The locker cabinet of a delivery robot rests on its base through two cross members in the cabinet's welded frame. You are to design that member; one pattern serves at both places.

- Datum: the member's middle, x across the robot, heights from its underside.
- Its ends meet two steel side tubes, 40 mm high, whose inner faces are 537 mm apart.
- It stands on two posts at x ±140. Each has a 24 mm head, a 14 mm pilot rising 1.7 mm above it, and an M8 thread inside.
- Both frames are welded, so a post may stand 0.7 mm off true.
- The cabinet is bolted down from above, with hardened washers 23 mm across and 4 mm thick.
- Sheet floors lie on top at 40 mm and need M4 threads at x -245, -20, 200 and 245.
- Load: 1,300 N down at each end, shocks included.
- 300 a year.

Side tubes 40 mm high and a floor at 40 mm ask for a member of the same height. I saw it from 40 x 40 x 2 mm S235 tube, which welds directly to its neighbours.

A bolt through the full height would squeeze the tube flat. Instead it clamps only the bottom wall: a 25 mm hole in the top lets the 23 mm washer and the bolt drop inside. The lower hole is 15.5 mm, so a 14 mm pilot finds its way in even 0.7 mm off true. The washer bridges that hole and bears on the wall round it. The pilot ends 0.3 mm below the wall's upper face, so the clamping goes through the steel wall and not the pilot.

These holes lie where the bending is greatest. With 1,300 N acting 128.5 mm outside the post, the moment is 167 N m. The section left between the holes has a modulus of about 1,900 mm³, which gives some 88 MPa. S235 has ample reserve.

Four 6 mm holes in the top take countersunk rivet nuts, since a 2 mm wall is too thin for a good M4 thread.

The model, in CadQuery:

```python
"""Floor beam."""

import cadquery as cq

WIDTH = 580
HALF = WIDTH / 2
SKIN = 1.5  # covers, walls and shelves
SIDES = (-1, 1)
NUT_HOLE, NUT_SINK = {4: 6, 5: 7, 6: 9}, 0.4  # flush rivet nuts
TUBE_WALL = 2
POST_X = 140
BAR = 20
RAIL_H = 40
STILE_X = HALF - SKIN - BAR / 2
BEARER_L = 2 * STILE_X - BAR
BOLT_HOLE = 15.5
BOLT_ACCESS = 25
HATCH_SCREW_XS = (-245, -20, 200)
FLOOR_SCREW_X = 245


def cross_tube(width, height, wall):
    """Runs along x, its top on z = 0."""
    centre = (0, 0, -height / 2)
    bore = (
        cq.Workplane("XY", origin=centre)
        .box(BEARER_L, width - 2 * wall, height - 2 * wall)
        .edges("|X")
        .fillet(1)
    )
    return (
        cq.Workplane("XY", origin=centre)
        .box(BEARER_L, width, height)
        .edges("|X")
        .fillet(wall + 1)
        .cut(bore)
    )


top = cq.Workplane("XY")
bottom = cq.Workplane("XY", origin=(0, 0, -RAIL_H))
posts = [(s * POST_X, 0) for s in SIDES]
screws = [(x, 0) for x in (*HATCH_SCREW_XS, FLOOR_SCREW_X)]

beam = (
    cross_tube(RAIL_H, RAIL_H, TUBE_WALL)
    .copyWorkplane(top)
    .pushPoints(posts)
    .hole(BOLT_ACCESS, TUBE_WALL)  # lets the M8 bolt and its washer through
    .copyWorkplane(bottom)
    .pushPoints(posts)
    .circle(BOLT_HOLE / 2)
    .cutBlind(TUBE_WALL)
    .copyWorkplane(top)
    .pushPoints(screws)
    .cskHole(NUT_HOLE[4], NUT_HOLE[4] + 2 * NUT_SINK, 90, TUBE_WALL)
)

result = beam
```
